- This part closes the bottom of a welded machine cabinet and carries the units inside.
- Datum: the frame's front face and the cabinet's centre line. The frame is 797 mm wide and 1,018.5 mm deep.
- It lies on 40 mm wide rails along all four edges and on a cross rail centred 509 mm from the front. It is welded to them from above.
- A 40 mm square post stands in each corner, in place before this part is lowered in.
- Front bay: a 16 kg controller with four M6 feet, at x = −170 and +190 mm, 80 and 260 mm from the front, screwed from below.
- Rear: a 55 kg chiller and a shelf with a 35 kg laser. Both are long enough to bridge the middle and rear rails.
- 120 a year.

A flat sheet does this job, because the rails carry the heavy units. Chiller and shelf bridge two cross rails, so only the 16 kg controller bears on free sheet. For that I take 2 mm DC01, laser-cut; 1.5 mm would sag (2 / 1.5)³ = 2.4 times as much.

The sheet measures 789 × 1,010.5 mm, 4 mm short of the frame on every side. That leaves a step of rail for the weld bead. The corners are cut out 46 mm from the frame's edges, so the sheet drops past the 40 mm posts with 6 mm to spare, which also gives the torch room. Four 6.6 mm holes take the controller's M6 screws. There are no folds: the rails stiffen every edge.

The sheet has no edge over the middle rail, so welds round its outline alone would leave it loose along all 717 mm of that rail. Five 10 mm holes there take plug welds from above, 509 mm from the frame's front at x = 0, ±150 and ±300 mm; the welds are ground flush so that the chiller sits flat.

The model, in build123d:

```python
"""Floor. x = 0 is the cabinet's centre line, y = 0 the cabinet's front, 20 mm ahead of the frame's front face, and z = 0 the ground."""

from build123d import *

CLEARANCE = {3: 3.4, 4: 4.5, 5: 5.5, 6: 6.6, 8: 9, 10: 11, 12: 13.5}
WIDTH = 800
DEPTH = 1040
SILL = 140
SHEET = 1.5
STOUT_SHEET = 2
SECTION = 40
PAD = (110, 90, 10)
FRAME_X = WIDTH / 2 - SHEET
FRAME_FRONT = 20
FRAME_BACK = DEPTH - SHEET
FRAME_LOW = SILL + PAD[2]
FLOOR_Z = FRAME_LOW + SECTION + STOUT_SHEET
DOOR_X = 10
CONTROLLER_Y = 190
CONTROLLER_FEET = (360, 180)
PLUG_HOLE, PLUG_PITCH = 10, 150


def four(width, depth):
    return [(a * width / 2, b * depth / 2) for b in (-1, 1) for a in (-1, 1)]


RAIL_LENGTH = FRAME_BACK - FRAME_FRONT


def controller_feet():
    return [(DOOR_X + x, CONTROLLER_Y + y) for x, y in four(*CONTROLLER_FEET)]


middle = (FRAME_FRONT + FRAME_BACK) / 2
with BuildPart() as floor:
    with BuildSketch(Plane.XY.offset(FLOOR_Z)):
        with Locations((0, middle)):
            Rectangle(2 * FRAME_X - 8, RAIL_LENGTH - 8)
            with Locations(*four(2 * FRAME_X, RAIL_LENGTH)):
                RectangleRounded(2 * SECTION + 12, 2 * SECTION + 12, 4, mode=Mode.SUBTRACT)
            with GridLocations(PLUG_PITCH, 0, 5, 1):  # plug welds to the middle cross rail, ground flush
                Circle(PLUG_HOLE / 2, mode=Mode.SUBTRACT)
        with Locations(*controller_feet()):
            Circle(CLEARANCE[6] / 2, mode=Mode.SUBTRACT)
    extrude(amount=-STOUT_SHEET)

result = floor.part
```
